This half of a toy spider's gearbox (300,000 a year) holds motor, gears and axle true while legs land with up to 8 N on its axle bearing. The datum is the axle's centre on the joint with the right half, x to the left, y rearward, z up: the 2.5 mm axle has a 5.6 mm flange up to x 5.3, and 1.5 mm pins at (y −2.5, z 10.7) and (−6.91, 4.03) end at x 8; the first pin's gear, 12.9 mm across, thrusts left at x 3.62, the second's at x 1.3, and a third 12.9 mm gear turns on the axle up to x 0.9. The motor, 12 mm across with 10 mm flats, faces forward at y 5.9, z 10.7, with a 4 mm nose to y 5 and a 4.6 mm pinion from y 4.4 to 0.9; the right half brings 1.5 mm pegs at (−12.6, −2) and (5.4, 17.4) and takes a 2 × 6 mm screw at (9.4, 2.5), the body holds the case's end in a 4.5 mm bore from x 13, and a hub turns from x 15.

Nylon runs well against a greased steel axle, so the case can be its own bearing and needs no bushes. It is moulded, with 0.8 mm walls that follow the gears at about 0.35 mm from their tips.

A tapering horn carries the axle out to x 14.8, close to the hub, where the leg's load enters. Only its last 2.4 mm is bored to 2.62 mm: the first 0.2 mm of that is a lead-in, and 8 N on the axle's 2.5 × 2.2 mm is 1.5 MPa. A shoulder at x 12.9 locates the case in the body.

The pins sit in blind bores to x 8.2, so they cannot wander. A boss stops the first gear with 0.15 mm of play. The second gear ends much farther in, so a half tube reaches along its pin to x 1.4; it is open toward the first pin, where the other gear turns.

A half sleeve clasps the front of the motor with 0.05 mm a side on its round and 0.09 to 0.15 mm on its flats, which are drafted. The wall in front of the motor leans 1° forward on its gear side, from y 5.05 at the joint to y 4.98 at x 3.8, so that the mould's core draws out: a face that ran rearward by 1° would undercut the core by 0.07 mm there. The motor's pinion still clears the wall by 0.6 mm. Two lugs take the pegs, and the screw's boss is tied into the corner under the motor.

The part in CadQuery (millimetres):

```python
"""Left gear case."""

import math
import cadquery as cq

DRAFT = 1
PLAY = 0.05
FAR = 60  # longer than the body in any direction
MODULE = 0.4
PINION_TEETH = 9
SECOND_TEETH = 31
OUTPUT_TEETH = 31
CROWN_AT = (-2.5, 10.7)
AXLE_D = 2.5
PIN_D = 1.5
RUN = 0.12
PIN_SEAT_X = 8.2
GEAR_W = 2
THRUST_D = 3.6
THRUST_H = 0.2
BORE_LEAD_IN = 0.2
OUTPUT_X = -1.6
CROWN_X = (-6.4, 1.64, 2.42)
CROWN_T = 1
DOG_TOOTH_H = 0.5
MOTOR_D = 12
MOTOR_FLATS = 10
MOTOR_NOSE_D = 4
MOTOR_Y = 5.9
CASE_X, CASE_WALL, CASE_CROWN_X, CASE_SLEEVE_Y = 6.5, 0.8, 3.8, 12.4  # inside half widths
ROOM_WHEEL_R, ROOM_DOG_R, ROOM_CROWN_R, ROOM_CROWN_HUB_R = 6.8, 4.3, 6.8, 2.9  # round the gears
CASE_SHOULDER_D, CASE_SHOULDER_X, CASE_BEARING_D, CASE_BEARING_X = 5.4, 12.9, 4.4, 14.8
CASE_PEGS, CASE_PEG_D, CASE_LUG_D, CASE_LUG_X = [(-12.6, -2), (5.4, 17.4)], 1.5, 3.4, 3.2
CASE_SCREW_AT, CASE_SCREW_X, CASE_BOSS_D, CASE_GUSSET_AT = (9.4, 2.5), 1.5, 4.4, (7.6, 4)
SCREW_CLEAR = 2.2
FIRST_CENTRES = MODULE * (PINION_TEETH + SECOND_TEETH) / 2
LAST_CENTRES = MODULE * (PINION_TEETH + OUTPUT_TEETH) / 2
_reach = math.hypot(*CROWN_AT)
_bearing = math.atan2(CROWN_AT[1], CROWN_AT[0]) + math.acos((LAST_CENTRES**2 + _reach**2 - FIRST_CENTRES**2) / (2 * LAST_CENTRES * _reach))
SECOND_AT = (LAST_CENTRES * math.cos(_bearing), LAST_CENTRES * math.sin(_bearing))
CROWN_BOSS_X = CROWN_X[2] + CROWN_T + THRUST_H + 0.15
SECOND_END_X = OUTPUT_X + GEAR_W + DOG_TOOTH_H + 0.2
MOTOR_Z = CROWN_AT[1]
SLOPE = math.tan(math.radians(DRAFT))


def rod(start, end, d, end_d=None):
    """A cylinder or cone between two points."""
    start = cq.Vector(*start)
    way = cq.Vector(*end) - start
    if end_d:
        solid = cq.Solid.makeCone(d / 2, end_d / 2, way.Length, start, way)
    else:
        solid = cq.Solid.makeCylinder(d / 2, way.Length, start, way)
    return cq.Workplane(obj=solid)


def bore(d, mouth, end=FAR):
    """A bore along X, with a lead-in at its mouth on the right."""
    return (
        cq.Workplane("XY")
        .polyline([(mouth, 0), (end, 0), (end, d / 2), (mouth + BORE_LEAD_IN, d / 2), (mouth, d / 2 + BORE_LEAD_IN)])
        .close()
        .revolve(360, (0, 0, 0), (1, 0, 0))
    )


def belt_round(circles, x):
    """The outline of a band round circles (centre, radius), taken anticlockwise."""
    runs = []
    for (a, p), (b, q) in zip(circles, circles[1:] + circles[:1]):
        turn = math.atan2(b[1] - a[1], b[0] - a[0]) - math.acos((p - q) / math.dist(a, b))
        runs.append(turn)

    def at(centre, r, t):
        return (centre[0] + r * math.cos(t), centre[1] + r * math.sin(t))

    belt = cq.Workplane("YZ", origin=(x, 0, 0)).moveTo(*at(*circles[0], runs[-1]))
    for k, (centre, r) in enumerate(circles):
        came, goes = runs[k - 1], runs[k - 1] + (runs[k] - runs[k - 1]) % (2 * math.pi)
        belt = belt.threePointArc(at(centre, r, (came + goes) / 2), at(centre, r, goes))
        belt = belt.lineTo(*at(*circles[(k + 1) % len(circles)], goes))
    return belt.close().val()


def chamber(axle_r, crown_r, wall, depth):
    """The room of the gears from the split outward, drafted."""
    rings = [belt_round([((0, 0), axle_r + g), (CROWN_AT, crown_r + g), (SECOND_AT, ROOM_WHEEL_R + g)], x)
             for x, g in ((0, wall), (depth, wall - depth * SLOPE))]
    return cq.Workplane(obj=cq.Solid.makeLoft(rings, True))


def slab(start, end):
    """All between two faces across Y, which close in away from the split."""
    reach = MOTOR_D / 2 + 2 * CASE_WALL
    return (
        cq.Workplane("XY", origin=(0, 0, -FAR))
        .polyline([(0, start), (reach, start + reach * SLOPE), (reach, end - reach * SLOPE), (0, end)])
        .close()
        .extrude(2 * FAR)
    )


def boss(at, foot, tip, d):
    """A drafted boss along X, of that diameter at its tip."""
    return rod((foot, *at), (tip, *at), d + 2 * abs(tip - foot) * SLOPE, d)


def motor_can(grow, draft):
    """The flatted can of the motor, along Y at its height."""
    half, flat = MOTOR_D / 2 + grow, MOTOR_FLATS / 2 + grow
    near, far = flat + draft, flat + draft - FAR * SLOPE
    flats = (
        cq.Workplane("XZ", origin=(0, 0, MOTOR_Z))
        .polyline([(0, -near), (FAR, -far), (FAR, far), (0, near), (-FAR, far), (-FAR, -far)])
        .close()
        .extrude(-FAR)
    )
    return cq.Workplane("XZ", origin=(0, 0, MOTOR_Z)).circle(half).extrude(-FAR).intersect(flats)


def case_half():
    sleeve = motor_can(PLAY + CASE_WALL, 0.1).intersect(slab(MOTOR_Y - 2 * CASE_WALL, CASE_SLEEVE_Y))
    # the motor's front wall leans forward, so that the core draws out
    front_wall = rod((0, MOTOR_Y, MOTOR_Z), (FAR, MOTOR_Y, MOTOR_Z), 12.4, 14.4).cut(slab(-FAR, MOTOR_Y - CASE_WALL - 0.05))
    gear_room = (
        chamber(ROOM_WHEEL_R, ROOM_CROWN_R, 0, CASE_CROWN_X)
        .union(chamber(ROOM_DOG_R, ROOM_CROWN_HUB_R, -0.02, CASE_X))
        .union(rod((0, CROWN_AT[0], MOTOR_Z), (0, MOTOR_Y, MOTOR_Z), MODULE * (PINION_TEETH + 5)))
        .cut(front_wall)
    )
    half = (
        chamber(ROOM_WHEEL_R, ROOM_CROWN_R, CASE_WALL, CASE_CROWN_X + CASE_WALL)
        .union(chamber(ROOM_DOG_R, ROOM_CROWN_HUB_R, CASE_WALL - 0.02, CASE_X + CASE_WALL))
        .union(sleeve)
        .union(boss((0, 0), CASE_X, CASE_SHOULDER_X, CASE_SHOULDER_D))
        .union(boss((0, 0), CASE_SHOULDER_X, CASE_BEARING_X, CASE_BEARING_D - 0.08))
    )
    for at in (CROWN_AT, SECOND_AT):
        half = half.union(boss(at, CASE_X, PIN_SEAT_X + CASE_WALL, THRUST_D))
    for at in CASE_PEGS:
        half = half.union(boss(at, 0, CASE_LUG_X, CASE_LUG_D))
    return (
        half.cut(gear_room)
        .cut(motor_can(PLAY, 0.1).intersect(slab(MOTOR_Y - 0.12, FAR / 2)))
        .cut(rod((0, CROWN_AT[0], MOTOR_Z), (0, MOTOR_Y, MOTOR_Z), MOTOR_NOSE_D + 2 * PLAY))
        # the axle runs in the outer end of the horn
        .cut(boss((0, 0), CASE_X, CASE_SHOULDER_X - 0.5, AXLE_D + RUN + 3 * BORE_LEAD_IN))
        .cut(bore(AXLE_D + RUN, CASE_SHOULDER_X - 0.5))
    )


def pin_seat(at, mouth):
    """The blind bore of a gear's pin in a case half, with its lead-in."""
    return bore(PIN_D + 0.02, mouth, PIN_SEAT_X).translate((0, *at))


def screw_lug(length):
    """The boss of the screw that closes the gear case, tied into the corner under the motor."""
    return boss(CASE_SCREW_AT, 0, length, CASE_BOSS_D).union(boss(CASE_GUSSET_AT, 0, length, CASE_BOSS_D / 2))


def thrust_finger():
    """Half a tube round the second gear's pin, on the side away from the crown gear: the second gear's thrust ring runs on its end."""
    tip, inner = SECOND_END_X + THRUST_H + 0.1, PIN_D + 2 * BORE_LEAD_IN + 0.05
    away = (cq.Vector(0, *SECOND_AT) - cq.Vector(0, *CROWN_AT)).normalized()
    tube = boss(SECOND_AT, CASE_X + 0.1, tip, THRUST_D).cut(boss(SECOND_AT, tip, CASE_X + 0.1, inner))
    split = cq.Plane(
        origin=(tip, *SECOND_AT),
        xDir=away.cross(cq.Vector(1, 0, 0)),
        normal=away + cq.Vector(SLOPE, 0, 0),
    )
    return tube.intersect(cq.Workplane(split).rect(FAR, FAR).extrude(FAR))


def make_left_gear_case():
    return (
        case_half()
        .union(boss(CROWN_AT, CASE_X + 0.1, CROWN_BOSS_X, THRUST_D))  # thrust boss of the crown gear
        .union(thrust_finger())
        .union(screw_lug(CASE_SCREW_X))
        .cut(pin_seat(CROWN_AT, CROWN_BOSS_X))
        .cut(pin_seat(SECOND_AT, CASE_X))
        .cut(cq.Workplane("YZ").pushPoints(CASE_PEGS).circle(CASE_PEG_D / 2 + PLAY).extrude(CASE_LUG_X - CASE_WALL))
        .cut(cq.Workplane("YZ").pushPoints([CASE_SCREW_AT]).circle(SCREW_CLEAR / 2).extrude(CASE_SCREW_X))
    )


result = make_left_gear_case()
```
